A gripper needs 1,600 of these sliding jaws a year, two in each. Datum is the middle of the finger face, X outward, Z up.

The jaw slides 12 in an anodised tunnel, 33.01 to 33.03 square with R11 corners; play may be 0.02 at most. With the jaw in, a lip seal surrounds it 1.6 to 6.8 behind the face, and the gripper's centre plane is at X -63, with the opposite jaw beyond it.

A rising wedge drives it, both ways. The wedge's T-shaped hook is 18 wide and 6 thick on an 8 web. Its flanks stand 34° off vertical, leaning inward as they rise. Measured square to them from (-63, -16.2), the pulling flank is at 17.5 and the pushing flank at 23.5. The hook enters from straight above, while the jaw is pushed 18.5 out, and carries about 1 kN.

Fingers use M6 at Z ±9 with 12 mm sleeves, and load the face with 2,000 N. Coolant, grit, four million cycles between greasings.

Grit and a play of 0.02 call for a hard, ground surface, so the jaw is 16MnCr5, milled from square bar, case-hardened and ground. Its four flats are ground in one holding to 33 within 0.01, then jaws are graded to their tunnels.

At 62.5 long it stops 0.5 short of the centre plane. The inner end slopes with the wedge and carries a T-slot 19 wide with a 9 neck. Only the flanks fit closely, with 0.01 a side; the rest has 0.5, so the tunnel alone guides the jaw.

A funnel 8 long and 4 deep at the top lets the hook in from above.

A 13 mm cross bore, 34 behind the face, stores grease, and a 3 mm passage leads it to the pushing flank. With the jaw fully out the seal reaches 19 behind the face, and 25.3 while the hook enters, so it never meets the bore, which starts at 27.5. The finger end has a 30° ramp for fitting the seal without cutting its lips.

The part in CadQuery (millimetres):

```python
"""Jaw. The origin is the middle of the finger face; the jaw lies toward -X."""

from math import cos, radians, sin, tan
import cadquery as cq

M6 = (6, 1, 5)
DRILL_POINT = 140
RUN_OUT = 3  # pitches of drilled hole past a blind thread
EDGE_BREAK = 0.3
SEAL_RAMP = 30  # angle of a lead-in that a seal passes
WEDGE_ANGLE = 34  # flanks to the vertical
SLEEVE_D, SLEEVE_SEAT = 12, 2.6
JAW_Z, JAW_FACE_X = 54, 63
JAW_W, JAW_R, JAW_CHAMFER = 33, 11, 0.7
JAW_L = 62.5
FINGER_PITCH = 18
FINGER_THREAD = 13
GREASE_D, GREASE_X, GREASE_WAY_D = 13, 34, 3  # store, its distance from the finger face, passage to the hook
FUNNEL_L, FUNNEL_DEPTH, FUNNEL_R = 8, 4, 2.7  # the T-slot's wide mouth, which takes the hook straight from above
BASE_Z = 4
SPIGOT_H = 4
PISTON_Z = BASE_Z + SPIGOT_H
PISTON_H = 7.5
DISH_DEPTH = 6.6
PILOT_DEPTH = 1.5
ROD_L = 30.4
ROD_END_Z = PISTON_Z + PISTON_H - DISH_DEPTH - PILOT_DEPTH
WEDGE_Z = ROD_END_Z + ROD_L
HOOK_W = 18
WEB_W = 8
CORE_FLANK, PULL_FLANK, PUSH_FLANK = 11.5, 17.5, 23.5
FLANK_PLAY, HOOK_ROOM = 0.01, 0.5  # a side; hooks and slots are ground and paired


def ramp(radial):
    """Length of a seal's lead-in."""
    return radial / tan(radians(SEAL_RAMP))


def flank_point(out, down):
    """(x, z) on the wedge's right hook: so far out square to the flanks, and so far down along them."""
    a = radians(WEDGE_ANGLE)
    return out * cos(a) + down * sin(a), out * sin(a) - down * cos(a)


def flank_plane(origin=(0, 0, 0)):
    """Z square to the right hook's flanks, X down along them."""
    (nx, nz), (tx, tz) = flank_point(1, 0), flank_point(0, 1)
    return cq.Plane(origin=origin, xDir=(tx, 0, tz), normal=(nx, 0, nz))


JAW_FLANKS = flank_plane((-JAW_FACE_X, 0, WEDGE_Z - JAW_Z))
GREASE_AT = JAW_FLANKS.toLocalCoords(cq.Vector(-GREASE_X, 0, 0))


def jaw_outline():
    return cq.Sketch().rect(JAW_W, JAW_W).vertices().fillet(JAW_R)


def turned(*profile):
    """A solid of revolution about Z from (r, z) corners."""
    return cq.Workplane("XZ").polyline(profile).close().revolve(360, (0, 0), (0, 1))


def point_length(d):
    return d / 2 / tan(radians(DRILL_POINT / 2))


def drilled(d, depth, mouth=0, flat=False):
    """The room of a hole that runs down from z = 0, with a chamfered mouth and the drill's point or a flat floor."""
    top = [(d / 2 + mouth, 0), (d / 2, -mouth)] if mouth else [(d / 2, 0)]
    return turned((0, 0), *top, (d / 2, -depth), (0, -depth - (0 if flat else point_length(d))))


def tap_drill_depth(thread, length):
    return length + RUN_OUT * thread[1]


def tapped(thread, length, depth=None, mouth=EDGE_BREAK):
    """The room of a tapped hole: the thread at its major diameter, then the tap drill's run-out."""
    d, _, core = thread
    depth = depth or tap_drill_depth(thread, length)
    top = [(d / 2 + mouth, 0), (d / 2, -mouth)] if mouth else [(d / 2, 0)]
    return turned((0, 0), *top, (d / 2, -length), (core / 2, -length), (core / 2, -depth), (0, -depth - point_length(core)))


# Only the finger end passes the seal, and it has a ramp for the lips
shoulder = cq.Workplane("YZ", origin=(-ramp(JAW_CHAMFER), 0, 0)).placeSketch(jaw_outline())
jaw = (
    shoulder.extrude(ramp(JAW_CHAMFER) - JAW_L)
    .union(shoulder.extrude(ramp(JAW_CHAMFER), taper=SEAL_RAMP))
    .faces("<X").edges().chamfer(JAW_CHAMFER)
)

# Finger threads, each under a sleeve seat
seat = drilled(SLEEVE_D, SLEEVE_SEAT, EDGE_BREAK, flat=True).rotate((0, 0, 0), (0, 1, 0), 90)
thread = tapped(M6, FINGER_THREAD - SLEEVE_SEAT).rotate((0, 0, 0), (0, 1, 0), 90)
for z in (FINGER_PITCH / 2, -FINGER_PITCH / 2):
    jaw = jaw.cut(seat.translate((0, 0, z))).cut(thread.translate((-SLEEVE_SEAT, 0, z)))

# Sloping inner end with the T-slot for the wedge's hook
# The slot's corners are square, as the T-slot cutter leaves them
for width, start, end in ((2 * JAW_W, -JAW_W, CORE_FLANK + HOOK_ROOM),
                          (WEB_W + 2 * HOOK_ROOM, CORE_FLANK, PULL_FLANK),
                          (HOOK_W + 2 * HOOK_ROOM, PULL_FLANK - FLANK_PLAY, PUSH_FLANK + FLANK_PLAY)):
    jaw = jaw.cut(
        cq.Workplane(JAW_FLANKS).workplane(offset=start).rect(2 * JAW_L, width).extrude(end - start)
    )

# Funnel over the slot, which also blunts its upper edges
funnel = (
    cq.Workplane("YZ", origin=(-JAW_L, 0, JAW_W / 2))
    .rect(HOOK_W + 2 * HOOK_ROOM, 2 * FUNNEL_DEPTH)
    .extrude(FUNNEL_L)
    .edges("|X").fillet(FUNNEL_R)
)
jaw = jaw.cut(funnel)

# Grease store, and its passage to the pushing flank
store = cq.Workplane("XZ", origin=(-GREASE_X, 0, 0)).circle(GREASE_D / 2).extrude(JAW_W, both=True)
passage = (
    cq.Workplane(JAW_FLANKS)
    .workplane(offset=PUSH_FLANK)
    .center(GREASE_AT.x, 0)
    .circle(GREASE_WAY_D / 2)
    .extrude(GREASE_AT.z - PUSH_FLANK)
)
jaw = jaw.cut(store).cut(passage)

result = jaw
```
